At the very end of the fuselage a motor drives a pusher propeller. Design the end piece that carries it, for 150 aircraft a year.

Datum: the thrust axis, with lengths aft from the end of the fuselage's shells. The shells are 0.9 thick, in two halves, and about 58 across on the outside at 0, nearly round. The body's line goes on to about 52 across at 58, where it ends. An aluminium ring, 49 across and 16 long, must sit flush with that end; the motor's plate fits into it with a spigot of 45. Three M3 screws, evenly spaced, go in radially at 49; their heads are 5.7 across and bear on the ring.

Motor and propeller weigh 0.65 kg, with their middle about 100 aft of the datum. At 5.7 g that makes 3.6 N m at the joint. The motor's torque peaks at 3 N m. Three cables and cooling air pass through the middle.

The piece has to carry on the fuselage's line outside and be truly round inside. Sintered PA12 does both in one piece without a tool, and it is painted.

A spigot 12 long and 1.2 thick goes inside both shells with 0.1 for adhesive, and so also holds the two halves together. The 3.6 N m bends it with about 1.3 MPa.

The body's wall is 1.2 up to the ring's seat. The seat is bored to 49.3, which leaves about 1.4 of nylon round the ring at the end. The ring is bonded over 49 × 16 mm: 3 N m of torque is 122 N at that radius, or 0.05 MPa in the bond.

Three radial holes of 7 let the screw heads through to the ring, so they clamp metal and not nylon. Ahead of the seat a bore of 46 clears the spigot, cables and air.

The part in CadQuery (millimetres):

```python
"""Tail cone. y runs aft and z up; the brief's datum, the end of the shells on the thrust axis, is at x = 0, y = 1692, z = 318."""

import math
import cadquery as cq

SEAM = 0.2  # a skin stands this far off its parting or its neighbour
GLUE = 0.1  # bond line
SEAT = 0.3
BULKHEAD = 1.2
FUSELAGE = tuple((*row, 2.3) for row in (
    (-4, 6, 204, 216), (-2, 16, 200, 223), (4, 29, 194, 235), (16, 46, 187, 251), (56, 75, 169, 284), (126, 98, 151, 319),
    (226, 114, 136, 352), (356, 120, 127, 373), (516, 121, 121, 384), (696, 117, 123, 385), (876, 107, 140, 383),
    (1076, 88, 182, 379), (1276, 65, 230, 372), (1446, 47, 264, 362), (1616, 33, 285, 351), (1770, 25, 293, 343)))
SHELL = 0.9
LINING = SHELL + GLUE  # what is bonded into the fuselage ends this far under its surface
TAIL_END = 1750
TAIL_SEAM = 1692  # the shells end and the cone's body starts here
THRUST_Z = 318
FIREWALL_SPIGOT = 45
FIREWALL_L = 16
FIREWALL_SCREW_Y = 1741
FIREWALL_RING_D = 49


def rod(start, end, d):
    """A cylinder on the thrust axis from one y to another."""
    return cq.Workplane("XZ", origin=(0, start, THRUST_Z)).circle(d / 2).extrude(start - end)


def circle_of(d, count, start=45):
    return [(d / 2 * math.cos(math.radians(start + 360 * k / count)), d / 2 * math.sin(math.radians(start + 360 * k / count))) for k in range(count)]


def faired(rows, count=1200):
    """Rows at fine, even steps on curves that pass through the given ones and never overshoot them."""
    steps = [math.hypot(b[0] - a[0], max(abs(v - u) for u, v in zip(a[1:4], b[1:4]))) for a, b in zip(rows, rows[1:])]
    rates = [[(v - u) / h for u, v in zip(a, b)] for a, b, h in zip(rows, rows[1:], steps)]
    slopes = [rates[0], *([2 * p * q / (p + q) if p * q > 0 else 0 for p, q in zip(a, b)] for a, b in zip(rates, rates[1:])), rates[-1]]
    fine = []
    for i in range(count):
        s, k = i * sum(steps) / (count - 1), 0
        while k < len(steps) - 1 and s > steps[k]:
            s, k = s - steps[k], k + 1
        t, h = s / steps[k], steps[k]
        fine.append(tuple((1 + 2 * t) * (1 - t) ** 2 * a + t * (1 - t) ** 2 * h * p + t * t * (3 - 2 * t) * b + t * t * (t - 1) * h * q
                          for a, b, p, q in zip(rows[k], rows[k + 1], slopes[k], slopes[k + 1])))
    return fine


def row_index(rows, at):
    return min(max(sum(row[0] < at for row in rows), 1), len(rows) - 1)


def row_at(rows, at):
    k = row_index(rows, at)
    a, b = rows[k - 1:k + 1]
    return tuple(u + (v - u) * (at - a[0]) / (b[0] - a[0]) for u, v in zip(a, b))


def stations(rows, start, end, count):
    """Places from start to end that lie evenly along the body's outline."""
    i, j = row_index(rows, start), row_index(rows, end)
    return [start, *(rows[round(i + (j - i) * (k / (count - 1)))][0] for k in range(1, count - 1)), end]


def oval(rows, y, wall=0):
    """Half width, middle height, half height and fullness of a body at y, a wall's thickness under its surface."""
    here, next_to = row_at(rows, y), row_at(rows, y + 0.5)
    half, low, high = (here[i] + sign * wall * math.hypot(1, 2 * (next_to[i] - here[i])) for i, sign in ((1, -1), (2, 1), (3, -1)))
    return half, (low + high) / 2, (high - low) / 2, here[4]


def oval_point(half, middle, height, n, turn):
    r = (abs(math.cos(turn)) ** n + abs(math.sin(turn)) ** n) ** (-1 / n)
    return half * r * math.cos(turn), middle + height * r * math.sin(turn)


def oval_points(half, middle, height, n, count=28):
    return [oval_point(half, middle, height, n, math.pi + 2 * math.pi * k / count) for k in range(count)]


def closed_spline(points):
    edge = cq.Edge.makeSpline([cq.Vector(*p) for p in points], periodic=True, parameters=list(range(len(points) + 1)))
    return cq.Wire.assembleEdges([edge])


def hull(rows, start, end, wall=0, count=4):
    """The body along y from start to end, or the room inside a wall."""
    sections = [closed_spline([(x, y, z) for x, z in oval_points(*oval(rows, y, wall))]) for y in stations(rows, start, end, count)]
    return cq.Workplane(obj=cq.Solid.makeLoft(sections))


body = faired(FUSELAGE)

cone = (
    hull(body, TAIL_SEAM, TAIL_END + SEAM)
    .union(hull(body, TAIL_SEAM - 12, TAIL_SEAM + 2, LINING))  # spigot
    .cut(hull(body, TAIL_SEAM - 13, TAIL_SEAM + 6, LINING + BULKHEAD))
    .cut(hull(body, TAIL_SEAM + 3, TAIL_END - FIREWALL_L - 1.5, BULKHEAD))
    .cut(rod(TAIL_END - 30, TAIL_END + 1, FIREWALL_SPIGOT + 1))
    .cut(rod(TAIL_END + SEAM - FIREWALL_L - GLUE, TAIL_END + 1, FIREWALL_RING_D + SEAT))
)
for x, z in circle_of(FIREWALL_RING_D, 3, -90):
    screw = cq.Plane(origin=(x, FIREWALL_SCREW_Y, THRUST_Z + z), normal=(x, 0, z))
    cone = cone.cut(cq.Workplane(screw).workplane(offset=-2).circle(7 / 2).extrude(10))

result = cone
```
